At the front of a monitor arm, the knuckle ties two parallel links together and carries the display's swivel. Datum: the upper pivot, x toward the display, z up. Sizes in mm.

- Upper link: 8 mm cross pin at the datum; its bush flanges are 34 apart.
- Lower link: an M6 pivot screw from each side at z −28, on 12 × 1 shims; its flanges are 30.4 apart.
- Gas spring: eye 14 wide on a 6 mm hardened pin, 30 long, at x −4.5, z −11. It pushes forward with up to 1.6 kN.
- Swivel: upright axis at x 38.5. A flanged bush, 20 outside and 16 long, goes in from above, its flange seated at z 5. From below come a 25 mm disc spring, seated at z −11.5, a washer and a screw that reach 7.5 under that seat and should be hidden.
- The swivelling part stops against flat sides 30 apart.

The upper link pulls with 2.5 kN; the swivel carries 30 N m. 30,000 a year.

The knuckle is a die casting in A380: two cheeks behind, a round boss in front. The cheeks' outer faces are 30 mm apart, which suits both the lower link and the swivel's stops. Pads at the upper pin bring it to 33.6 mm there. Both links then have 0.2 mm of play per side.

Between the cheeks a slot, 14.4 mm at its narrowest, takes the spring's eye. Its pin is pressed into holes of 5.97 mm and ends flush with the cheeks. Shallow seats sink the shims level with the sides.

The boss is 32 mm across and 26 mm high. It is reamed to 20 mm for the bush, and the bush's 16 mm of length carries the moment. A recess from below, about 26 mm wide and 9.5 mm deep, seats the disc spring and hides the washer and screw. The casting parts down its middle, with slides for the slot and for each end of the bore. The pivots are reamed and tapped in a jig.

The part in CadQuery (millimetres):

```python
"""Knuckle."""

from math import radians, tan
import cadquery as cq

PIVOT_GAP = 28
TONGUE, PAD, SLOT = 15, 16.8, 7.2  # half widths: at the lower pivots, at the upper ones, between the cheeks
PAD_D = 17.6
SHIM_D = 12
SHIM_T = 1
FRONT_EYE = (-4.5, -11)  # from the front upper pivot
DOWEL_HOLE = 5.97
KNUCKLE_X, KNUCKLE_D, KNUCKLE_TOP, KNUCKLE_H = 38.5, 32, 5, 26
PIN_BUSH_D = 20
PIN_BUSH_L = 16

KNUCKLE_PIVOTS = [(0, 0), (0, -PIVOT_GAP)]
KNUCKLE_LOW, KNUCKLE_SEAT = KNUCKLE_TOP - KNUCKLE_H, KNUCKLE_TOP - PIN_BUSH_L - 0.5


def knuckle_slot():
    """The slot between two cheeks, which widens rearward from the boss. Here "back" is its closed end at the boss and "front" its open end, away from the display."""
    back, front = KNUCKLE_X - 9, -50
    wide = SLOT + (back - front) * tan(radians(1))
    side = [(back, 1), (10, 1.5), (10, 15), (front, 15), (front, -45), (12, -45), (12, -32), (back - 7, -25), (back, -24)]
    wedge = (
        cq.Workplane("XY")
        .polyline([(back, -SLOT), (front, -wide), (front, wide), (back, SLOT)])
        .close()
        .extrude(100, both=True)
    )
    barrel = (
        cq.Workplane("XZ", origin=(KNUCKLE_X, 0, 0))
        .polyline([(0, 5), (13, 5), (13, KNUCKLE_SEAT + 4), (15.5, KNUCKLE_SEAT + 2), (16, -30), (0, -30)])
        .close()
        .revolve(360, (0, 0, 0), (0, 1, 0))
    )
    return cq.Workplane("XZ").polyline(side).close().extrude(wide, both=True).intersect(wedge).cut(barrel)


def knuckle_recess():
    """Hides the swivel's screw"""
    return cq.Workplane("XY", origin=(KNUCKLE_X, 0, KNUCKLE_SEAT - 45)).circle(28.8 / 2).extrude(45, taper=2)


def knuckle_casting():
    side = [
        (KNUCKLE_X, KNUCKLE_TOP - 0.3),
        (12, KNUCKLE_TOP - 0.3),
        (0, 12.5),
        (-16, -3),
        (-10, -21),
        (-10, -38),
        (10, -38),
        (KNUCKLE_X - 6, KNUCKLE_LOW + 0.3),
        (KNUCKLE_X, KNUCKLE_LOW + 0.3),
    ]
    outline = (
        cq.Sketch()
        .polygon([*side, side[0]])
        .vertices("<X")
        .fillet(10)
        .reset()
        .vertices(">Y or <Y")
        .fillet(9)
        .reset()
    )
    body = cq.Workplane("XZ").placeSketch(outline).extrude(TONGUE, both=True, taper=1)
    barrel = cq.Workplane("XY", origin=(KNUCKLE_X, 0, KNUCKLE_LOW)).circle(KNUCKLE_D / 2).extrude(KNUCKLE_H)
    pads = cq.Workplane("XZ").circle(PAD_D / 2).extrude(PAD, both=True, taper=2)
    shim_seat = (
        cq.Workplane("XZ", origin=(0, TONGUE, -PIVOT_GAP))
        .circle((SHIM_D + 0.5) / 2)
        .extrude(SHIM_T, taper=5)
    )
    return (
        body.union(barrel)
        .union(pads)
        .cut(shim_seat)
        .cut(shim_seat.mirror("XZ"))
        .cut(knuckle_slot())
        .cut(knuckle_recess())
    )


pin_hole = cq.Workplane("XY", origin=(KNUCKLE_X, 0, KNUCKLE_LOW)).circle(PIN_BUSH_D / 2).extrude(KNUCKLE_H)
knuckle = knuckle_casting().cut(pin_hole)
for (x, z), d in zip([*KNUCKLE_PIVOTS, FRONT_EYE], (8, 6, DOWEL_HOLE)):
    knuckle = knuckle.cut(cq.Workplane("XZ").center(x, z).circle(d / 2).extrude(PAD, both=True))

result = knuckle
```
